A fixed cable, 4.5 mm thick and wrapped in a rubber sleeve 5.6 mm across, leaves the back of a small optical instrument and must stand a pull of 30 N without loading the wires inside. From the housing's rear face inward there is a bore 8 mm across and 7.5 mm deep, followed by a 6 mm way for the cable, and an M2 set screw comes in from above, 3.5 mm inside that face. The edge of an earth washer lies 6 mm below the cable's axis, and 400 pieces a year are needed.

The pull has to go from the cable into the housing, so the piece grips the sleeve at one end and is locked at the other. Its tail is 6.8 mm across with a 5.6 mm bore. That leaves a 0.6 mm wall, thin enough to crimp round sleeve and cable. Stainless 304 is soft enough for this and doesn't rust.

The body is 7.94 mm across, a close fit in the 8 mm bore, and 6.5 mm long, so it ends 1 mm short of the bore's floor and the collar bears on the housing's face. The collar is 9.5 mm across and stays 1.25 mm clear of the washer.

A groove 2.5 mm wide and about 0.5 mm deep takes the set screw's tip. A groove needs no clocking, and it holds even if the screw loosens a little. Everything is round, so the piece is turned from bar: seat and bore first, tail second.

CAD program (FreeCAD, mm):

```python
"""Ferrule. Strain relief. Its origin is the collar's face that bears on the housing's rear face, and z points out of the housing."""

import FreeCAD as App
import Part
from FreeCAD import Vector

DEPTH = 30
LEAD_IN = 0.3  # chamfer on pilots and seats
FERRULE_D = 8
FERRULE_SEAT = 7.5
LOCK_Y = 11.5
FERRULE_BORE, COLLAR_D, COLLAR_L, TAIL_D, TAIL_L, GROOVE_D, GROOVE_W = 5.6, 9.5, 1, 6.8, 4, 7, 2.5
FERRULE_FIT = FERRULE_D - 0.06
GROOVE_Z = LOCK_Y - DEPTH / 2
FERRULE_L = FERRULE_SEAT - 1

# A hexagon die crimps its tail on the sleeve and the cable; ferrule and sleeve are drawn before the crimp
body = Part.makeCylinder(FERRULE_FIT / 2, FERRULE_L, Vector(0, 0, -FERRULE_L))
collar = Part.makeCylinder(COLLAR_D / 2, COLLAR_L)
tail = Part.makeCylinder(TAIL_D / 2, COLLAR_L + TAIL_L)
ferrule = body.multiFuse([collar, tail]).removeSplitter()
ferrule = ferrule.makeChamfer(LEAD_IN, [e for e in ferrule.Edges if abs(e.CenterOfMass.z + FERRULE_L) < 1e-4])

groove_base = Vector(0, 0, GROOVE_Z - GROOVE_W / 2)
groove = Part.makeCylinder(COLLAR_D / 2, GROOVE_W, groove_base).cut(
    Part.makeCylinder(GROOVE_D / 2, GROOVE_W, groove_base)
)
ferrule = ferrule.cut(groove)

bore = Part.makeCylinder(FERRULE_BORE / 2, FERRULE_L + COLLAR_L + TAIL_L + 2, Vector(0, 0, -FERRULE_L - 1))
ferrule = ferrule.cut(bore)

result = ferrule
Part.show(result)
```
